Under a robot vacuum's ABS dust bin, this plate gathers the dirt that a side brush throws in and leads it to the suction mouth. Datum is the mouth's centre. The plate lies in an oval recess in the bin's underside, 156.6 x 22.6 mm and 3.6 mm deep, whose middle is 21 mm to the side away from the brush. A soft lip hangs from the plate: its oval collar, 55.6 x 12.6 mm, passes up through, and a bead on it catches 1.6 mm above its flange. The flange is 78 x 16 mm and 1.2 mm thick, with two plugs of 2.56 mm at 34.5 mm to either side. Grit scrapes along it daily, and it must not touch the floor 9 mm below the bin. 100,000 a year are planned.

The part is a shallow tray turned upside down. Its rim leans 20 degrees from upright and surrounds a flat 2 mm higher, along which the dirt is led to the mouth. The whole is 3.6 mm high and ends level with the bin's underside, so it takes none of the clearance.

Outside it measures 155 x 21 mm, which leaves 0.8 mm all round in the recess. Its upper face is flat and is welded to the bin; ABS on ABS makes that possible and closes the joint to air.

The flat is 1.6 mm thick, the distance between the lip's flange and its bead. The opening, 55.5 x 12.5 mm, is slightly smaller than the soft collar and seals on it. Two 2.5 mm holes grip the lip's plugs and keep its long ends from hanging down. The flange is 1.2 mm thick and stays within the 2 mm trough.

CAD program (CadQuery, mm):

```python
"""Nozzle plate. The glossy trough that gathers the dirt to the inlet. The origin lies on the floor, straight below the mouth's centre."""

import cadquery as cq

THIN = 1.6
DRAFT = 1
KEEL_Z = 9
TROUGH_X, TROUGH_L, TROUGH_W, TROUGH_Z = -21, 156, 22, 11
INLET_L = 53
INLET_W = 10
RIVET_X = 34.5

plate = (
    cq.Workplane("XY", origin=(TROUGH_X, 0, TROUGH_Z + THIN))
    .slot2D(TROUGH_L - 1, TROUGH_W - 1)
    .extrude(KEEL_Z - TROUGH_Z - THIN, taper=DRAFT)
)
trough = (
    cq.Workplane("XY", origin=(TROUGH_X, 0, KEEL_Z))
    .slot2D(TROUGH_L - 3.6, TROUGH_W - 3.6)
    .extrude(TROUGH_Z - KEEL_Z, taper=20)
)
inlet = (
    cq.Workplane("XY", origin=(0, 0, TROUGH_Z))
    .slot2D(INLET_L + 2.5, INLET_W + 2.5)
    .extrude(THIN)
)
rivets = (
    cq.Workplane("XY", origin=(0, 0, TROUGH_Z))
    .pushPoints([(-RIVET_X, 0), (RIVET_X, 0)])
    .circle(2.5 / 2)
    .extrude(THIN)
)

result = plate.cut(trough).cut(inlet).cut(rivets)
```
